- Makes a ring of status light glow evenly on a robot's side; 60 a year.
- Datum: the ring's centre on the inner face of a flat, painted ABS cover, 3 mm thick.
- The cover has four curved openings between radii 66 and 84. Spokes 4 mm wide part them, on the diagonals; the corners have 2 mm radii.
- The cover's upper edge lies at radius 94. It is flat to 88 mm from the centre, then curves inward with a radius of 87 mm. Nothing may show on its outside but the light.
- An LED board lies behind, on four M3 standoffs at radius 75, on the same diagonals. Each standoff has a 6 mm threaded stud toward this part.
- Load: the board's own weight, and a push by hand from outside.

The part has to diffuse light, fill the openings and carry the board, so it is one piece of opal acrylic, routed from plate. A mould isn't worth it for 60 pieces.

Four arcs stand 3 mm high and end flush with the cover's outside. They are 1.2 mm smaller than the openings all round. The flange behind is the same opal, so this gap glows too instead of showing as a dark line.

The flange runs from radius 60 to 90, which gives 6 mm for bonding beyond the openings on both sides and stays inside the cover's edge. It passes the start of the bend by under 2 mm, where the cover curves in by about 0.02 mm, which the adhesive takes up. A push from outside is taken by that bond. The flange is 7 mm thick, so the 6 mm studs find full thread.

The four tapped holes lie on the diagonals, behind the cover's spokes. There they are out of sight, and the standoffs hardly shade the lit arcs.

The model, in CadQuery:

```python
"""Ring lens. Opal arcs on a flange that is bonded behind the side cover."""

import cadquery as cq

WALL = 3
RING_OUT = 84
RING_IN = 66
SPOKE = 4
RING_POST_R = 75
RING_FLANGE = 7
LENS_PLAY = 1.2


def ring_arcs(height, play=0):
    """The four lit arcs of a ring, between its spokes."""
    spoke = SPOKE + 2 * play
    return (
        cq.Workplane("XY")
        .circle(RING_OUT - play)
        .circle(RING_IN + play)
        .extrude(height)
        .cut(cq.Workplane("XY").box(3 * RING_OUT, spoke, 3 * height))
        .cut(cq.Workplane("XY").box(spoke, 3 * RING_OUT, 3 * height))
        .edges("|Z")
        .fillet(2 - play)
        .rotate((0, 0, 0), (0, 0, 1), 45)
    )


lens = (
    cq.Workplane("XY")
    .circle(RING_OUT + 6)
    .circle(RING_IN - 6)
    .extrude(-RING_FLANGE)
    .union(ring_arcs(WALL, LENS_PLAY))
)
lens = lens.cut(
    cq.Workplane("XY", origin=(0, 0, WALL))
    .polarArray(RING_POST_R, 45, 360, 4)
    .circle(3 / 2)
    .extrude(-(RING_FLANGE + WALL))
)

result = lens
```
